Elbow and wrist servos of a desktop robot arm both sit in this link. Every gram here loads the elbow, which is near its limit.

Elbow axis at x = 0, wrist axis at x = 62, both along y. The two servos' bodies are 23 x 12 mm, with their outputs on the axes, 6.2 mm from the body's outer end. Their ears rest on the plane y = 3.75, with M2 clearance holes 28 mm apart. The bodies reach back to y = -12.75.

Opposite, on each axis, a plastic push rivet stops at y = -17 and locks its 3 mm legs behind 1.5 mm of material, where they spread to 3.8 mm and stand out 1.5 mm. Two flat servo leads, 3.3 mm wide and 1.1 mm thick, run lengthwise behind the servos.

Neighbouring brackets have their webs 21 mm from each axis, with screws that reach in to 19.4 mm at the elbow and 18 mm at the wrist, and the link swings 90 degrees both ways. A stalled servo gives 0.18 N m. Quantity: 2,000 a year.

Servo ears on one plane and rivets on another, 20.75 mm away, call for a channel. It is 1.5 mm 5052 aluminium, laser cut and folded.

The web's outer face lies 10 mm behind the axes, and the flanges are 16 mm high. The inner flange has two notches of 23.3 mm, open at the front, so that the servos drop in from there. M2 threads at x = -8.7, 19.3, 42.7 and 70.7 take the ears. At stall each screw carries 0.18 / 0.028 = 6.4 N.

The outer flange has 3.1 mm holes for the rivets. Between it and the servos 2.75 mm remain, but only 1.25 mm over the rivets' ends, so the leads run one on either side of the rivets. There the flange leaves 5.1 and 4.1 mm for their width of 3.3 mm.

The channel ends 11.5 mm beyond each axis. Its corners sweep about 15 mm, inside the 18 mm to the neighbours' nearest screws.

Triangular windows in web and outer flange save weight and leave diagonals standing.

CAD program (CadQuery, mm):

```python
"""Forearm. The web's outer face is z = 0, the axes lie at z = 10, and the open front is up."""

import cadquery as cq

FOREARM = 62
M2 = 2
SERVO_PLAY = 0.3
MICRO_L = 23
MICRO_AXIS = 6.2
MICRO_EAR = 16.5
MICRO_MIDDLE = MICRO_L / 2 - MICRO_AXIS
MICRO_EAR_HOLES = [MICRO_MIDDLE - 14, MICRO_MIDDLE + 14]
MICRO_HORN_FACE = 31.5
SHEET = 1.5
BEND_R = 1.5  # one thickness inside
BEND_OUT = BEND_R + SHEET
FORK_W = 40.5
FORE_AXIS, FORE_LEG, FORE_END, FORE_OUTER_END = 10, 16, 11.5, 9
FORE_INNER = FORK_W / 2 - SHEET - (MICRO_HORN_FACE - MICRO_EAR)
FORE_OUTER = -17
FORE_MIDDLE = (FORE_INNER + FORE_OUTER) / 2
FORE_NOTCH, FORE_NOTCH_DEPTH = (17, 12), 3.5
FORE_WINDOW, FORE_WINDOW_Z = (16, 6.5), 9.5
FORE_SLOT, FORE_SLOT_AT = (8, 3), -6
FLANGE_TRUSS = [[(19, 14.4), (19, 5), (9.6, 14.4)], [(15.2, 4.7), (6.5, 4.7), (6.5, 13.4)]]
WEB_TRUSS = [[(21, 4.2), (21, -4.2), (12, 4.2)], [(17.5, -4.2), (8.5, -4.2), (8.5, 4.2)]]
RIVET_SHANK = 3
RIVET_SEAT = RIVET_SHANK + 0.1


def channel(near, far, height, length):
    """The U channel of a bracket, between the outer faces of its legs."""
    outside = (
        cq.Workplane("XY", origin=(0, (near + far) / 2, 0))
        .box(length, far - near, height, centered=(True, True, False))
        .edges("|X and <Z")
        .fillet(BEND_OUT)
    )
    inside = (
        cq.Workplane("XY", origin=(0, (near + far) / 2, SHEET))
        .box(length, far - near - 2 * SHEET, height - SHEET, centered=(True, True, False))
        .edges("|X and <Z")
        .fillet(BEND_R)
    )
    return outside.cut(inside)


def both_ends(points):
    """Points counted from the elbow, and the same counted from the wrist."""
    return [points, [(FOREARM - x, y) for x, y in points]]


FORE_TAPS = [point for end in both_ends([(x, FORE_AXIS) for x in MICRO_EAR_HOLES]) for point in end]

middle = FOREARM / 2
forearm = (
    channel(FORE_OUTER, FORE_INNER, FORE_LEG, FOREARM + 2 * FORE_END)
    .translate((middle, 0, 0))
    .edges("|Y and >Z")
    .fillet(2)
)

# inner flange: servo openings, window and ear taps
inner_flange = cq.Workplane("XZ", origin=(0, FORE_INNER, 0))
servos = (
    inner_flange.pushPoints([(MICRO_MIDDLE, FORE_LEG / 2), (FOREARM - MICRO_MIDDLE, FORE_LEG / 2)])
    .rect(MICRO_L + SERVO_PLAY, FORE_LEG)
    .extrude(BEND_OUT)
)
inner_window = (
    inner_flange.moveTo(middle, FORE_WINDOW_Z)
    .rect(*FORE_WINDOW)
    .extrude(BEND_OUT)
    .edges("|Y")
    .fillet(2)
)
taps = inner_flange.pushPoints(FORE_TAPS).circle(M2 / 2).extrude(BEND_OUT)
forearm = forearm.cut(servos).cut(inner_window).cut(taps)

# outer flange: shortened ends, notch and rivet seats
outer_flange = cq.Workplane("XZ", origin=(0, FORE_OUTER, 0))
kept = (
    outer_flange.moveTo(middle, 0)
    .rect(FOREARM + 2 * FORE_OUTER_END, 2 * FORE_LEG)
    .extrude(-BEND_OUT)
    .edges("|Y")
    .fillet(3)
)
ends = (
    outer_flange.moveTo(middle, FORE_LEG / 2)
    .rect(FOREARM + 2 * FORE_END, FORE_LEG)
    .extrude(-BEND_OUT)
    .cut(kept)
)
mouth, floor = FORE_NOTCH
notch = (
    outer_flange.polyline([
        (middle - mouth / 2, FORE_LEG),
        (middle - floor / 2, FORE_LEG - FORE_NOTCH_DEPTH),
        (middle + floor / 2, FORE_LEG - FORE_NOTCH_DEPTH),
        (middle + mouth / 2, FORE_LEG),
    ])
    .close()
    .extrude(-BEND_OUT)
)
seats = (
    outer_flange.pushPoints([(0, FORE_AXIS), (FOREARM, FORE_AXIS)])
    .circle(RIVET_SEAT / 2)
    .extrude(-BEND_OUT)
)
forearm = forearm.cut(ends).cut(notch).cut(seats)

# free corners of the web
forearm = forearm.edges("|Z and (<X or >X)").edges("<Y").fillet(2)

for window in FLANGE_TRUSS:
    for corners in both_ends(window):
        forearm = forearm.cut(
            outer_flange.polyline(corners).close().extrude(-BEND_OUT).edges("|Y").fillet(0.3)
        )
for window in WEB_TRUSS:
    opening = (
        cq.Workplane("XY", origin=(0, FORE_MIDDLE, 0))
        .polyline(window)
        .close()
        .extrude(SHEET)
        .edges("|Z")
        .fillet(0.3)
    )
    for turn in (0, 180):
        forearm = forearm.cut(opening.rotate((middle, FORE_MIDDLE, 0), (middle, FORE_MIDDLE, 1), turn))

slots = (
    cq.Workplane("XY")
    .pushPoints([(FORE_SLOT_AT, FORE_MIDDLE), (FOREARM - FORE_SLOT_AT, FORE_MIDDLE)])
    .slot2D(*FORE_SLOT, 90)
    .extrude(SHEET)
)
result = forearm.cut(slots)
```
